Each camera housing on an outdoor robot is an octagonal aluminium tube with a flat cover at either end. This part keeps rain and dust out of the joint (IP54).

- Tube end: 135 mm across flats, corners rounded 3 mm, wall 2 mm. Round ports of 10 mm stand inside the wall at each screw.
- M3 screws, from the tube's axis: (±60, ±27), (0, 61) and (±27, -61) mm. Front covers leave out the last two.
- The joint closes to 0.8 mm.
- Cameras, lamps and a wiper motor sit close behind the front cover, so nothing may reach far inward.
- One part for front and rear ends, left and right.
- Sun, -10 to +45 °C; opened for service.
- Four to a robot, 800 a year.

A joint that closes to 0.8 mm wants a sheet a little thicker. I take 1 mm EPDM, squeezed by 20 %, which resists sun and weather and comes off whole when the cover is opened. It is cut by laser from sheet, so 800 a year need no cutting die.

The outline matches the tube, so nothing shows or catches water. The band is 4 mm wide: it covers the 2 mm wall and laps 2 mm inward, which allows for misplacing it. At each screw it widens to a 10 mm disc on the tube's port, with a 3.4 mm hole, so rubber surrounds every screw.

All seven holes are there in every gasket, though front covers use five. The two spare ones lie over blind threads, inside the sealing band. One part then fits all four ends and cannot be mixed up.

The part in FreeCAD (millimetres):

```python
"""Housing gasket."""

import math
import FreeCAD as App
import Part
from FreeCAD import Vector

CLEAR = {3: 3.4, 4: 4.5, 5: 5.5, 6: 6.6, 8: 9.0}  # ISO 273 medium
GASKET_T = 1
TUBE_FLAT = 67.5
PORTS = [(-60, -27), (60, -27), (-60, 27), (60, 27), (0, 61)]
CAP_PORTS = PORTS + [(-27, -61), (27, -61)]  # the thin rear caps are screwed along their lower edge too


def octagon(flat):
    k = flat * math.tan(math.pi / 8)
    return [(flat, -k), (flat, k), (k, flat), (-k, flat), (-flat, k), (-flat, -k), (-k, -flat), (k, -flat)]


def prism(points, height):
    corners = [Vector(x, y, 0) for x, y in points]
    return Part.Face(Part.makePolygon(corners + corners[:1])).extrude(Vector(0, 0, height))


def cylinders(places, radius, height):
    return [Part.makeCylinder(radius, height, Vector(x, y, 0)) for x, y in places]


gasket = prism(octagon(TUBE_FLAT), GASKET_T)
gasket = gasket.makeFillet(3, [e for e in gasket.Edges if e.BoundBox.ZLength > GASKET_T / 2])

opening = prism(octagon(TUBE_FLAT - 4), GASKET_T).cut(cylinders(CAP_PORTS, 5, GASKET_T))
gasket = gasket.cut(opening)
gasket = gasket.cut(cylinders(CAP_PORTS, CLEAR[3] / 2, GASKET_T))

result = gasket
Part.show(result)
```
